The drive wheels of an indoor transport robot need a tread on their aluminium hubs.

1. Hub rim: 144 mm in diameter, 50 mm wide, plain.
2. The axle runs 80 mm above the floor.
3. Load up to 0.9 kN a wheel, speed up to 1.5 m/s, wheel torque up to 54 N m in a hard stop.
4. The robot turns on the spot, so the tread scrubs sideways on concrete.
5. A steel plate stands 5 mm from the rim's inner face; the tread may not narrow that gap.
6. Static charge must drain to the floor.
7. 600 treads a year.

Scrubbing on concrete calls for a tough, abrasion-resistant tread, so I choose TPU in an antistatic compound, which also drains the charge. It is moulded straight onto the primed hub. A pressed-on ring could creep under torque. The bonded one sees only 54 / 0.072 = 750 N over 22,600 mm², or 0.03 MPa.

Axle height and rim leave an 8 mm layer, 160 mm outside. The tread is exactly as wide as the rim, 50 mm, which keeps the gap to the steel plate.

Both edges have a 4 mm radius, so no sharp corner is dragged sideways in a turn. The mould parts at the middle of the tread, and each half releases its own radius. The face is plain.

The model, in OpenSCAD:

```openscad
// Tyre.

$fn = 192;

WHEEL_D = 160;
WHEEL_W = 50;
TREAD = 8;
RIM_D = WHEEL_D - 2 * TREAD;
SHOULDER_R = 4;

module tyre_profile() {
    translate([RIM_D / 2, 0])
        intersection() {
            // rounded on the tread side only
            translate([-TREAD, 0])
                offset(r = SHOULDER_R)
                    offset(delta = -SHOULDER_R)
                        square([2 * TREAD, WHEEL_W]);
            square([TREAD, WHEEL_W]);
        }
}

rotate_extrude()
    tyre_profile();
```
